A small rover needs an outer body that forms its load deck, closes both ends and covers the wheels; 2,000 a year, dry and dusty use, within 280 x 260 mm. From the floor under the middle axle (x aft, z up), it rests on a frame at z 82 with M3 screws at x -66/62, y ±34, whose side walls have inner faces at y ±58; tyres 80 x 42 turn at x 0 and ±86, y ±87, z 40, and a belly plate bolts on at 45°, M3, at x ±105.7, y ±44.5, z 38.2. The deck takes accessory rails at y ±101.5 (M3 at x -25, 44 and ±77.3), 40 N possibly all on one; carrier screws (M2.5: -37/21, ±43); a cover over x -70.5 to 35, y -31.5 to 40; a 21x53 window at x 75.5; panel fittings of 6 to 12 mm along x 50; M3 bolts at x ±67.5, y ±67.5; and straps that pass from slot to slot at x ±38, y ±53 and ±76.5, where the frame's top edges are cut away for them.

One sheet of 5052, 2 mm thick, is laser-cut and folded six times, so deck, nose, tail and skirts need no joints. The ends fall at 45 degrees and turn back under themselves into lips that meet the belly plate square on. The lips are 115 wide and pass between the frame's walls with 0.5 to spare on each side.

With 40 N pulling up on one rail, the deck bends most at its screws, 67.5 mm inboard: 2,700 N mm on about 73 mm3 is 37 MPa as a mean over the width, which 2 mm sheet bears easily.

The deck's underside clears the tyres by 2 mm and the skirts clear them by 5. The skirts reach down to z 34.5, below the axles, so wheels go on before the shell does. Rail and belly screws get press nuts in 4.2 mm holes. The end-cap and carrier screws are light duty and are tapped into the sheet. Each skirt has a stepped slot and six slanted windows.

CAD program (FreeCAD, mm):

```python
"""Shell."""

import math
import FreeCAD as App
import Part
from FreeCAD import Vector

DECK_Z = 84
HALF_WIDTH = 115  # outside of the skirts
BODY_Y = 60  # outside of the nose and of the frame's walls
T = 2
BEND_R = 2
BEND_OUT = BEND_R + T
SLOPE = 45  # nose, tail, their lips and the belly's flanges
COS = math.cos(math.radians(SLOPE))
SLOPE_SETBACK = BEND_OUT * math.tan(math.radians(SLOPE / 2))
M3_CLEAR = 3.4
CLINCH_HOLE = 4.2
SEAM, FOLD_GAP = 0.3, 0.5  # round the flush covers, and between folded sheets
DECK_X = 92.5  # where deck and nose meet
NOSE_X = 122  # where nose and lip meet; the tail mirrors the nose
NOSE_Z = DECK_Z - (NOSE_X - DECK_X)
LIP_LENGTH, LIP_Y = 29, BODY_Y - T - FOLD_GAP  # the lip lies between the frame's walls
BELLY_SCREW_DOWN, BELLY_SCREW_Y = 23, 44.5  # down the lip, and across
WING_X, WING_FLARE = 80.5, 3  # deck over the wheels; it widens through the skirt's bend
DECK_CORNER = [(DECK_X - SLOPE_SETBACK, BODY_Y), (75, 77), (75, 91), (WING_X, 97), (WING_X, HALF_WIDTH - BEND_OUT)]
SKIRT_TOP, SKIRT_LOW, SKIRT_X = DECK_Z - BEND_OUT, 34.5, 107
SKIRT_CORNERS = [(-85, 78.3), (-101, 78.3), (-SKIRT_X, 72.5), (-SKIRT_X, 54.5), (-87, SKIRT_LOW), (100.5, SKIRT_LOW), (SKIRT_X, 41), (SKIRT_X, 56.5)]
VENT_TOP, VENT_STEP = 65.2, 4
VENT_FROM, VENT_WAIST, VENT_TO = -77, -48.5, -24.5
VENT_WINDOWS, VENT_WEB = [5.6, 4.8, 3.9, 3.1, 2.5, 2.1], 3.2
STRAP_X, STRAP_YS, STRAP_L, STRAP_W = 38, (53, 76.5), 21, 3
DECK_SCREWS = [(x, y) for x in (-66, 62) for y in (-34, 34)]
CORNER_HOLE_PITCH = 135
CARRIER_HOLES = [(x, y) for x in (-37, 21) for y in (-43, 43)]  # 58 x 86 pattern of a Jetson Nano carrier, tapped M2.5
PANEL_X = 50  # the row of fittings
AERIAL_Y, JACK_Y, BUTTON_Y, BLANK_YS = 31.5, 15.7, 0, (-18, -31.5)
AERIAL_HOLE, JACK_HOLE, BUTTON_HOLE, BLANK_HOLE = 6.5, 8.2, 12.2, 6
COVER_CORNERS = [(-70.5, 15), (-67, 18.5), (-67, 25.5), (-61, 31.5), (-30, 31.5), (-30, 40), (31, 40), (31, 29), (35, 25), (35, -25), (28.5, -31.5),
                 (-14.5, -31.5), (-16, -30), (-20.5, -30), (-22, -31.5), (-61, -31.5), (-67, -25.5), (-67, -18.5), (-70.5, -15)]
WINDOW_X = 75.5
WINDOW_L = 21
WINDOW_W = 53
RAIL_Y = 101.5
RAIL_L = 144
RAIL_SCREW_XS = (-25, 44)  # their heads stand on the slot's floor; loads are fixed with hammer nuts, which drop in from above
CAP_SCREW_X = 5.3


def outline(corners, radii=0):
    """A polygon whose corners are rounded, with one radius for all or a list of one for each."""
    if not isinstance(radii, list):
        radii = [radii] * len(corners)
    points = [Vector(x, y, 0) for x, y in corners]
    bends = []
    for i, (p, r) in enumerate(zip(points, radii)):
        back = (points[i - 1] - p).normalize()
        ahead = (points[(i + 1) % len(points)] - p).normalize()
        half = back.getAngle(ahead) / 2
        setback = r / math.tan(half)
        middle = p + (back + ahead).normalize() * (r / math.sin(half) - r)
        bends.append((p + back * setback, middle, p + ahead * setback))
    edges = []
    for (start, middle, end), following, r in zip(bends, bends[1:] + bends[:1], radii):
        if r:
            edges.append(Part.Arc(start, middle, end).toShape())
        edges.append(Part.LineSegment(end, following[0]).toShape())
    return Part.Face(Part.Wire(edges))


def both_sides(half):
    """Corners on the +x side, and their mirror images."""
    return [*half, *((-x, y) for x, y in reversed(half))]


def rounded_rectangle(x, y, length, width, radius):
    """A rectangle centred on x and y."""
    l, w = length / 2, width / 2
    return outline([(x - l, y - w), (x + l, y - w), (x + l, y + w), (x - l, y + w)], radius)


def cover_outline(gap):
    return outline(COVER_CORNERS, 1).makeOffset2D(gap)


def window_outline(gap):
    return rounded_rectangle(WINDOW_X, 0, WINDOW_L + 2 * gap, WINDOW_W + 2 * gap, 2 + gap)


def holes_at(places, d):
    return [Part.Face(Part.Wire(Part.makeCircle(d / 2, Vector(x, y, 0)))) for x, y in places]


def extrude_xz(profile, y, depth):
    """Stands a profile up, so that it lies in x and z, and extrudes it from y towards -y."""
    upright = profile.rotated(Vector(0, 0, 0), Vector(1, 0, 0), 90)
    return upright.translated(Vector(0, y, 0)).extrude(Vector(0, -depth, 0))


RAIL_SCREWS = [(x, side * RAIL_Y) for side in (-1, 1) for x in RAIL_SCREW_XS]
CAP_SCREWS = [(end * (RAIL_L / 2 + CAP_SCREW_X), side * RAIL_Y) for side in (-1, 1) for end in (-1, 1)]


def deck_plan():
    """The flat of the deck, between its four bends."""
    plan = outline(both_sides([*((x, -y) for x, y in reversed(DECK_CORNER)), *DECK_CORNER]))
    openings = [cover_outline(SEAM), window_outline(SEAM)]
    for y in STRAP_YS:
        for sx in (-1, 1):
            for sy in (-1, 1):
                openings.append(rounded_rectangle(sx * STRAP_X, sy * y, STRAP_L, STRAP_W, 1))
    corner = CORNER_HOLE_PITCH / 2
    openings += holes_at([(x, y) for x in (-corner, corner) for y in (-corner, corner)], M3_CLEAR)
    openings += holes_at(DECK_SCREWS, M3_CLEAR)
    openings += holes_at(RAIL_SCREWS, CLINCH_HOLE)
    openings += holes_at([(PANEL_X, AERIAL_Y)], AERIAL_HOLE)
    openings += holes_at([(PANEL_X, JACK_Y)], JACK_HOLE)
    openings += holes_at([(PANEL_X, BUTTON_Y)], BUTTON_HOLE)
    openings += holes_at([(PANEL_X, y) for y in BLANK_YS], BLANK_HOLE)
    return plan.cut(openings)


def skirt_plan():
    """A skirt below its bend, in x and z, with the stepped slot and its six windows."""
    mid, low = VENT_TOP - VENT_STEP, VENT_TOP - 2 * VENT_STEP
    top = WING_X + WING_FLARE
    plan = outline([(top, SKIRT_TOP), (-top, SKIRT_TOP), *SKIRT_CORNERS], [0, 0] + [2] * len(SKIRT_CORNERS))
    vents = [outline([(VENT_FROM, VENT_TOP), (VENT_FROM + 2 * VENT_STEP, low), (VENT_WAIST, low), (VENT_WAIST + VENT_STEP, mid),
                      (VENT_TO + VENT_STEP, mid), (VENT_TO, VENT_TOP)], 0.3)]
    x = VENT_TO + VENT_WEB
    for width in VENT_WINDOWS:
        vents.append(outline([(x, VENT_TOP), (x + VENT_STEP, mid), (x + VENT_STEP + width, mid), (x + width, VENT_TOP)], 0.2))
        x += width + VENT_WEB
    return plan.cut(vents)


def skirt_flare(end):
    """What the laser takes from the end of a skirt's bend."""
    cuts = []
    for k in range(5):
        turn = math.radians(22.5 * k)
        out = Vector(0, math.cos(turn), math.sin(turn))
        start = Vector(end * (WING_X + WING_FLARE * (1 - k / 4)), HALF_WIDTH - BEND_OUT, SKIRT_TOP)
        far = Vector(end * DECK_X, start.y, start.z)
        cuts.append(Part.makePolygon([start + out, start + out * (BEND_OUT + 1), far + out * (BEND_OUT + 1), far + out, start + out]))
    return Part.makeLoft(cuts, True)


# Tail: outside of the bent strip, then back along its inside
lip_end = (NOSE_X - LIP_LENGTH * COS, NOSE_Z - LIP_LENGTH * COS)
section = outline([(DECK_X - 4, DECK_Z), (DECK_X, DECK_Z), (NOSE_X, NOSE_Z), lip_end,
                   (lip_end[0] - T * COS, lip_end[1] + T * COS), (NOSE_X - T / COS, NOSE_Z),
                   (DECK_X - T * math.tan(math.radians(SLOPE / 2)), DECK_Z - T), (DECK_X - 4, DECK_Z - T)],
                  [0, BEND_OUT, BEND_OUT, 0, 0, BEND_R, BEND_R, 0])
tail = extrude_xz(section, BODY_Y, 2 * BODY_Y)
nose = Vector(NOSE_X, 0, NOSE_Z)
up_nose = Vector(-COS, 0, COS)
down_lip = Vector(-COS, 0, -COS)
for side in (-1, 1):
    waist = [(LIP_Y, -1), (BODY_Y + 1, -1), (BODY_Y + 1, BEND_OUT + BODY_Y + 1 - LIP_Y), (LIP_Y, BEND_OUT)]
    points = [nose - down_lip + Vector(0, side * y, 0) + up_nose * up for y, up in waist]
    tail = tail.cut(Part.Face(Part.makePolygon(points + points[:1])).extrude(down_lip * (LIP_LENGTH + 2)))
    screw = nose + down_lip * BELLY_SCREW_DOWN + Vector(0, side * BELLY_SCREW_Y, 0)
    tail = tail.cut(Part.makeCylinder(CLINCH_HOLE / 2, T + 1, screw, up_nose))

# Skirt
bend_x = WING_X + WING_FLARE + 1
bend_start = Vector(-bend_x, HALF_WIDTH - BEND_OUT, SKIRT_TOP)
bend = Part.makeCylinder(BEND_OUT, 2 * bend_x, bend_start, Vector(1, 0, 0))
bend = bend.cut(Part.makeCylinder(BEND_R, 2 * bend_x, bend_start, Vector(1, 0, 0)))
bend = bend.common(Part.makeBox(2 * bend_x, BEND_OUT, BEND_OUT, bend_start))
bend = bend.cut([skirt_flare(-1), skirt_flare(1)])
skirt = bend.fuse(extrude_xz(skirt_plan(), HALF_WIDTH, T))

# Shell
deck = deck_plan().translated(Vector(0, 0, DECK_Z - T)).extrude(Vector(0, 0, T))
shell = deck.multiFuse([
    tail,
    tail.mirror(Vector(0, 0, 0), Vector(1, 0, 0)),
    skirt,
    skirt.mirror(Vector(0, 0, 0), Vector(0, 1, 0)),
]).removeSplitter()
taps = [Part.makeCylinder(3 / 2, T, Vector(x, y, DECK_Z - T)) for x, y in CAP_SCREWS]  # tapped M3
taps += [Part.makeCylinder(2.5 / 2, T, Vector(x, y, DECK_Z - T)) for x, y in CARRIER_HOLES]  # tapped M2.5

result = shell.cut(taps)
Part.show(result)
```
